Under the handle of a window cleaning robot the top shell has an opening. This part fills it: fingers reach into it, and the suction fan's air must still get out past it. Heights are above the glass, x and y from the robot's centre.

- Opening: 58.2 mm wide, y −52.8 to 42.3. The shell's underside beside it is at z 57.
- Handle: its belly is at z 71. Its feet stand at z 59.5: one 37.5 mm round at y −66.25, one from y 39 to 85.
- Fan guard below: 46 mm across, top at z 53.3.
- At least 13 mm for fingers under the belly, and 200 mm² for air.
- The handle's screws come from below at (±6, −70.7), (0, 55) and (0, 76). A 160 N pull on the handle loads their heads.
- Wires pass through 14 × 8.6 mm at (0, −61.5) and 7 × 15 mm at (11, 63).
- 60,000 a year.

Height is scarce: belly and fan guard are only 17.7 mm apart. I make a shallow bowl with a 2.5 mm floor from z 53.7 to 56.2. That leaves 14.8 mm for fingers and 0.4 mm over the guard.

The body is 55.2 mm wide, so a gap of about 1.4 mm runs along each side of the opening. Over 94 mm of length the two make some 270 mm² for the fan's air.

It needs no screws of its own. Two tongues, 2 mm thick, reach under the shell at z 57, and the handle's screws clamp them there. The pull puts 40 N on each screw head, which over about 15 mm² is under 3 MPa. Tightening presses harder: I allow 300 N a screw, which is 20 MPa or about half of ABS's yield stress, and takes about 0.2 N m beyond what forming a thread needs. Where the handle's feet overlap the body, it is cut down to z 59.5. One tongue has the 14 × 8.6 mm opening for the wires; the other, 11 mm wide, clears the second opening by 2 mm.

ABS, injection moulded: the flat top of the tongues is the parting line, and the bowl's slopes draw freely.

The model, in CadQuery:

```python
"""Trough."""

import cadquery as cq

WALL, THIN, DRAFT = 2.5, 2, 0.6

ISLAND_Z = 59.5
SEAM_Z = 60.3
TROUGH_W, TROUGH_FROM, TROUGH_TO = 55.2, -52.5, 42
FOOT_D = 37.5
FOOT_Y = 66.25
REAR_FOOT_FROM = 39
ANCHOR_SCREWS, FOOT_SCREWS = [(6, -70.7), (-6, -70.7)], [(0, 55), (0, 76)]
WIRE_HOLE = (0, -61.5)

middle, length, tab = (TROUGH_FROM + TROUGH_TO) / 2, TROUGH_TO - TROUGH_FROM, ISLAND_Z - WALL


def bowl(*sections):
    """Lofts through rounded rectangles, each given as (w, l, r, z)."""
    sketches = [
        cq.Sketch().rect(w, l).vertices().fillet(r).moved(cq.Location(cq.Vector(0, middle + 1.2, z)))
        for w, l, r, z in sections
    ]
    return cq.Workplane("XY").placeSketch(*sketches).loft(ruled=True)


trough = (
    cq.Workplane("XY", origin=(0, middle, tab))
    .rect(TROUGH_W, length)
    .extrude(SEAM_Z - tab, taper=DRAFT)
    .union(bowl((53, 83, 12, tab), (45.6, 75.6, 10.8, 54.7), (31.6, 59.6, 7.8, 53.7)))
)

# tongues under the handle's screws
for y0, y1, w in (
    (TROUGH_FROM + 4, ANCHOR_SCREWS[0][1] - 5, 22),
    (TROUGH_TO - 4, FOOT_SCREWS[1][1] + 5, 11),
):
    tongue = (
        cq.Workplane("XY", origin=(0, (y0 + y1) / 2, tab - THIN))
        .rect(w, abs(y1 - y0))
        .extrude(THIN)
        .edges("|Z")
        .fillet(2)
    )
    trough = trough.union(tongue)

trough = trough.cut(bowl((56, 84, 12, SEAM_Z), (44, 74, 10, 57.2), (30, 58, 7, 56.2)))

# The handle's two feet: the round one holds the socket, the long one the button.
far = FOOT_Y + FOOT_D / 2
round_foot = (
    cq.Workplane("XY", origin=(0, -FOOT_Y, ISLAND_Z))
    .circle(FOOT_D / 2)
    .extrude(SEAM_Z - ISLAND_Z)
)
long_foot = (
    cq.Workplane("XY", origin=(0, (far + REAR_FOOT_FROM) / 2, ISLAND_Z))
    .slot2D(far - REAR_FOOT_FROM, FOOT_D, 90)
    .extrude(SEAM_Z - ISLAND_Z)
)
trough = trough.cut(round_foot).cut(long_foot)

screws = (
    cq.Workplane("XY", origin=(0, 0, tab - THIN))
    .pushPoints(ANCHOR_SCREWS + FOOT_SCREWS)
    .circle(3.4 / 2)
    .extrude(THIN)
)
# The handle's loom passes with its plug on.
wire_slot = (
    cq.Workplane("XY", origin=(*WIRE_HOLE, tab - THIN))
    .rect(14, 8.6)
    .extrude(THIN)
    .edges("|Z")
    .fillet(1)
)
trough = trough.cut(screws).cut(wire_slot)

result = trough
```
